Cables cross a robot's shoulder joint through its middle. They need a smooth lining that turns with the output, inside a motor shaft that spins at 3,200 rpm. The same lining carries the ring that reports the output's angle.

Distances run back from the output hub's front face:
- Hub bore 14.02, from 0 to 16.
- Motor shaft bore 14.5, from 29.5 to 97.5. No contact is allowed.
- Bearing 12 × 18 × 4, from 98.2 to 102.2.
- Encoder ring with a bore of 12 and a hub 2.5 thick, from 102.2 to 104.7. Its sensor gap is 0.4.
- In front of the hub, the next link leaves a hole of 16.

A 5 mm harness passes through and twists up to 170° either way. The joint's torque does not pass here. Make 200 a year.

Nothing loads this tube but the cables, so its job is to hold a length and stay clear of the shaft. I turn it from aluminium bar, 106.2 mm long overall, with a 10 mm bore that gives the harness room to twist.

A flange of 15.5 × 1.5 stops on the hub's front face, and still fits the link's 16 mm hole. At the far end a shoulder at 98.2 stops the bearing, and the encoder ring follows it. Flange and shoulder are cut on the same piece, so together they set the sensor gap.

The front seat is 14.00 for bonding into the hub. Behind it the tube drops to 13.6, which leaves 0.45 all round inside the spinning shaft. The last 6.5 mm is turned to 11.98 for the bearing and the ring. The wall there is 1 mm, enough for a seat with no torque. The cores twist against both mouths of the bore, and a sharp edge at either would cut them. So the front mouth, in the flange, has the same chamfer as the rear one, 0.4 mm wide and 0.7 deep.

The part in FreeCAD (millimetres):

```python
"""Large cable tube. z points forward, out of the hub, whose front face lies at z = 14."""

import FreeCAD as App
import Part
from FreeCAD import Vector

OUTPUT = 14
SPIGOT = 2
CLOSE_FIT = 0.02
WEB = 11
END_TURN = 4
SHIELD_T = 7
BRAKE_ROOM = 20
TUBE_D, TUBE_BORE, TUBE_FLANGE = 14, 10, (15.5, 1.5)
TUBE_JOURNAL = 12
TUBE_BEARING_W = 4
RING_GAP = 1.3                              # from the board to the encoder rings: 0.9 of sensor and 0.4 of air
OUTPUT_RING_HUB = 2.5

gear = 24           # length of the reducer behind the mounting face
stack = 18

iron = -gear - WEB - END_TURN - 1
rear = iron - stack - END_TURN - 1 - SPIGOT
shield = rear - SHIELD_T
board = shield - BRAKE_ROOM
rings = board + RING_GAP


def turned(profile):
    """Revolves corners (radius, z) about z."""
    points = [Vector(r, 0, z) for r, z in profile]
    face = Part.Face(Part.makePolygon(points + points[:1]))
    return face.revolve(Vector(0, 0, 0), Vector(0, 0, 1), 360)


# Its flange and its shoulder set the output ring's gap. The bearing beside that ring centres it, and shuts the reducer's grease in.
hole, journal, body, seat, lead = TUBE_BORE / 2, (TUBE_JOURNAL - CLOSE_FIT) / 2, TUBE_D / 2 - 0.2, TUBE_D / 2, 0.3
flange, top, shoulder = TUBE_FLANGE[0] / 2, OUTPUT + TUBE_FLANGE[1], rings + OUTPUT_RING_HUB + TUBE_BEARING_W
tube = turned([(hole, rings + 0.7), (hole + 0.4, rings), (journal - lead, rings), (journal, rings + lead), (journal, shoulder), (body, shoulder),
               (body, -3), (seat, -2), (seat, OUTPUT), (flange, OUTPUT), (flange, top), (hole + 0.4, top), (hole, top - 0.7)])

result = tube
Part.show(result)
```
